Closing the propeller end of a 65 mm underwater motor, this cap seals a turning 9.95 mm shaft and three 4.8 mm leads against sea water at 10 m. Heights run forward from the bearing carrier's face, on which the cap seats: the tube's front end, with a 62 mm bore, is at 6.8 mm, and the turning hub begins at 32 mm, with a loose washer, 24 mm across and 1.5 mm thick, between it and the cap. The shaft takes two 10 x 22 x 7 lip seals with a 3 mm spacer between them. The leads stand at radius 23.5 mm, at 70, 90 and 110°, in grommets with a body 7 mm across and 5.8 mm long and a 5.8 mm neck; they must bend away, at 14.4 mm radius, below the hub. The carrier has M4 threads at radius 25 mm, at 18, 162, 234 and 306°, for screws with 4 mm heads on 1 mm seals. The user's lead clamp needs an M6 thread. Yearly need: 3,000.

Seal bore, spigot and face must run true to each other, so I turn the cap from 6061-T6 bar, mill the rest and anodise it.

- The disc is 11 mm thick. A 30 mm boss rises 19 mm more and stops 2 mm short of the hub, which leaves the washer 0.5 mm of play. Its 22 mm bore holds both seals behind a circlip groove and leaves a 4 mm wall.
- The spigot has a groove 1.17 mm deep for a 1.5 mm O-ring. The flange stays 0.2 mm off the tube, so the cap seats only on the carrier.
- Grommet pockets are 5 mm deep and squeeze the 5.8 mm bodies by 0.8 mm.
- A fan-shaped bay, 3 mm deep, starts the leads' bend lower, so they pass about 7 mm under the hub.
- Counterbores 5.2 mm deep sink the screw heads.
- The M6 hole in the bay is blind and leaves 1.5 mm of metal, so it opens no leak path.

CAD program (CadQuery, mm):

```python
"""Front cap. z = 0 is the disc's front face, 11 mm forward of the carrier's face; +Z points to the hub."""

import math
import cadquery as cq

BODY_D = 65
RIM_CHAMFER, EDGE, LEAD_IN, TAP_MOUTH = 0.8, 0.3, 0.5, 0.4
PLAY = 0.06  # comes off each spigot
GLAND_DEPTH, GLAND_W = 1.2, 2.1  # a fifth of squeeze
MOUTH_L, MOUTH_R = 1, 0.4  # 22 degree lead-in of each bore that a seal enters
CAP_FLANGE = 4
CAP_T = 11
BOSS_D, BOSS_H = 30, 19  # holds the lip seals behind the hub
CAP_BORE = 18
SEAL_D, SEAL_W, SEAL_PLAY = 22, 7, 0.5  # ISO 6194 lip seal 10 x 22 x 7, and the room that the stack leaves under the circlip
SEAL_SPACER = (21.8, 18, 3)  # outside, bore, length of the grease room; laid on top of new seals, it gives the outer lip a fresh track
SEAL_CLIP_D, SEAL_CLIP_W, CLIP_LAND = 23, 1.1, 1.5  # DIN 472 groove for a 22 bore
SEAL_CLIP_Z = BOSS_H - CLIP_LAND - SEAL_CLIP_W
SEAL_FLOOR_Z = SEAL_CLIP_Z - SEAL_PLAY - 2 * SEAL_W - SEAL_SPACER[2]
SCREW_R = 25
SCREW_ANGLES = [90 + 72 * k for k in range(1, 5)]  # four of five even places, the leads take the fifth
SCREW_CLEAR = 4.3
COUNTERBORE_D, COUNTERBORE_DEPTH = 7.5, 5.2
BAY_DEPTH, BAY_HALF, BAY_FLARE = 3, 13.6, 18  # the recess in which the leads turn away; half its width at the axis
BAY_R, BAY_CORNER = 16, 2.5
CLAMP_R, CLAMP_ANGLE, CLAMP_D, CLAMP_PITCH = 20, 133, 6, 1  # M6 in the bay, for the user's lead clamp
CLAMP_THREAD, CLAMP_DRILL = 5, 6.5  # blind
LEAD_R = 23.5
LEAD_ANGLES = (110, 90, 70)
LEAD_MOUTH = 6.6
GROMMET_D = 7
GROMMET_NECK = 5.8
GROMMET_POCKET = 5
SOCKET_D = 62
SPIGOT_D = SOCKET_D - PLAY
PLUG_GLAND = 1.9  # from a plug's shoulder to its O-ring groove


def tan(degrees):
    return math.tan(math.radians(degrees))


def polar(r, angle, z=0):
    return (r * math.cos(math.radians(angle)), r * math.sin(math.radians(angle)), z)


def turned(points):
    """A turned piece, from (diameter, z) corners."""
    return cq.Workplane("XZ").polyline([(d / 2, z) for d, z in points]).close().revolve(360, (0, 0, 0), (0, 1, 0))


def tapped_hole(d, pitch, thread, drilled):
    """A blind, countersunk hole that goes down from z = 0."""
    core = d - pitch
    return turned([(0, 0), (d + 2 * TAP_MOUTH, 0), (d, -TAP_MOUTH), (d, -thread), (core, -thread), (core, -drilled), (0, -drilled)])


def plug(shoulder, way, length):
    """The outside of a cap's spigot, with its O-ring groove, from the flange's rim on."""
    floor = SOCKET_D - 2 * GLAND_DEPTH
    steps = [(BODY_D, -EDGE), (BODY_D - 2 * EDGE, 0), (SPIGOT_D, 0), (SPIGOT_D, PLUG_GLAND), (floor, PLUG_GLAND), (floor, PLUG_GLAND + GLAND_W),
             (SPIGOT_D, PLUG_GLAND + GLAND_W), (SPIGOT_D, length - LEAD_IN), (SPIGOT_D - 2 * LEAD_IN, length)]
    return [(d, shoulder + way * z) for d, z in steps]


def bay_outline():
    """The fan-shaped recess above the boss."""
    reach = BODY_D / 2 + 2 * BAY_CORNER + 2
    top = BAY_HALF + reach * tan(BAY_FLARE)
    return (
        cq.Sketch()
        .polygon([(-BAY_HALF, 0), (BAY_HALF, 0), (top, reach), (-top, reach), (-BAY_HALF, 0)])
        .circle(BAY_R, mode="s")
        .vertices("<Y")
        .fillet(BAY_CORNER)
    )


groove = BOSS_H - CLIP_LAND
bay = cq.Workplane("XY").placeSketch(bay_outline()).extrude(-BAY_DEPTH)
clamp_hole = tapped_hole(CLAMP_D, CLAMP_PITCH, CLAMP_THREAD, CLAMP_DRILL)
front = cq.Workplane("XY")
bay_floor = cq.Workplane("XY", origin=(0, 0, -BAY_DEPTH))
back = cq.Workplane(cq.Plane(origin=(0, 0, -CAP_T), xDir=(1, 0, 0), normal=(0, 0, -1)))  # its y points to -Y

result = (
    turned([(SEAL_D + 2 * MOUTH_R, BOSS_H), (BOSS_D - 2 * RIM_CHAMFER, BOSS_H), (BOSS_D, BOSS_H - RIM_CHAMFER), (BOSS_D, 0),
            (BODY_D - 2 * RIM_CHAMFER, 0), (BODY_D, -RIM_CHAMFER), *plug(-CAP_FLANGE, -1, CAP_T - CAP_FLANGE),
            (CAP_BORE, -CAP_T), (CAP_BORE, SEAL_FLOOR_Z), (SEAL_D, SEAL_FLOOR_Z), (SEAL_D, groove - SEAL_CLIP_W), (SEAL_CLIP_D, groove - SEAL_CLIP_W),
            (SEAL_CLIP_D, groove), (SEAL_D, groove), (SEAL_D, BOSS_H - MOUTH_L)])
    .cut(bay)
    .copyWorkplane(front)
    .pushPoints([polar(SCREW_R, a) for a in SCREW_ANGLES])
    .cboreHole(SCREW_CLEAR, COUNTERBORE_D, COUNTERBORE_DEPTH)
    .cut(clamp_hole.translate(polar(CLAMP_R, CLAMP_ANGLE, -BAY_DEPTH)))
    .copyWorkplane(bay_floor)
    .pushPoints([polar(LEAD_R, a) for a in LEAD_ANGLES])
    .cskHole(GROMMET_NECK, LEAD_MOUTH, 90)
    .copyWorkplane(back)
    .pushPoints([polar(LEAD_R, -a) for a in LEAD_ANGLES])
    .cskHole(GROMMET_D, GROMMET_D + 2 * EDGE, 90, GROMMET_POCKET)
)
```
